- In a vacuum gate valve, turns 28 mm of stem travel into 67 mm of carriage travel, and locks the carriage when shut.
- Datum: the lever's fixed pivot; x towards the port, y towards the valve's centre line.
- The stem's pin moves along y 15.5, from x -14 (open) to 14 (shut). It carries a 7.92 mm roller.
- The carriage's pin moves along y 24.5, from x 14.8 to 81.9. Two links, 34.5 mm between pins, join it to the lever.
- Pivot and link pins run in bronze bushes, 7 mm outside and 5 mm long.
- The forks of post and stem, and the pair of links, each leave a 5.5 mm gap.
- The bonnet's face lies at x -23.
- Shut, the links push back with up to 480 N, nearly in line with the pivot.
- 150 °C, no grease. Make 400 a year.

All the work happens in one plane and within 5.5 mm gaps, so a flat lever is enough: 5 mm 304, laser cut. The slot and both bush seats are then finished in one set-up, since their spacing sets the travel.

The link eye is 51 mm from the pivot, and the slot's arm is turned 33° from it. With 34.5 mm links this gives the 67 mm. When shut, lever and links have gone about 4° past their straight line, so the load holds them there.

The stem runs straight while the lever swings, so its roller moves from 15.5 to 20.9 mm off the pivot. The 8 mm slot allows that, with 0.5 mm spare at each end. It has 4 mm of metal round it; open, this passes the bonnet by 0.7 mm.

The eyes are 11 mm wide round 7 mm bush seats. If their two 2 mm sides carried all the load, they would see 480/(2 x 2 x 5) = 24 MPa.

The part in build123d (millimetres):

```python
"""Lever. Pivots at the origin; the stem's roller works in the slot."""

from math import hypot
from build123d import *

DRIVE_Y = 9
STROKE = 28
PIVOT_Y = 24.5
LEVER_L = 51
LEVER_BEND = 33
LEVER_T = 5
EYE_R = 5.5
EYE_BUSH_D = 7
ROLLER_D = 8
ARM = PIVOT_Y - DRIVE_Y
SLOT_END = hypot(ARM, STROKE / 2)

with BuildPart() as p:
    with BuildSketch():
        knee = Vector(SLOT_END, 0).rotate(Axis.Z, LEVER_BEND)
        Polygon((0, 0), (LEVER_L, 0), (knee.X, knee.Y), align=None)
        offset(amount=EYE_R)
        with PolarLocations((ARM + SLOT_END) / 2, 1, LEVER_BEND):
            SlotCenterToCenter(SLOT_END - ARM + 1, ROLLER_D + 8)
            SlotCenterToCenter(SLOT_END - ARM + 1, ROLLER_D, mode=Mode.SUBTRACT)
    extrude(amount=LEVER_T)
    with Locations((0, 0), (LEVER_L, 0)):
        Hole(EYE_BUSH_D / 2)

result = p.part
```
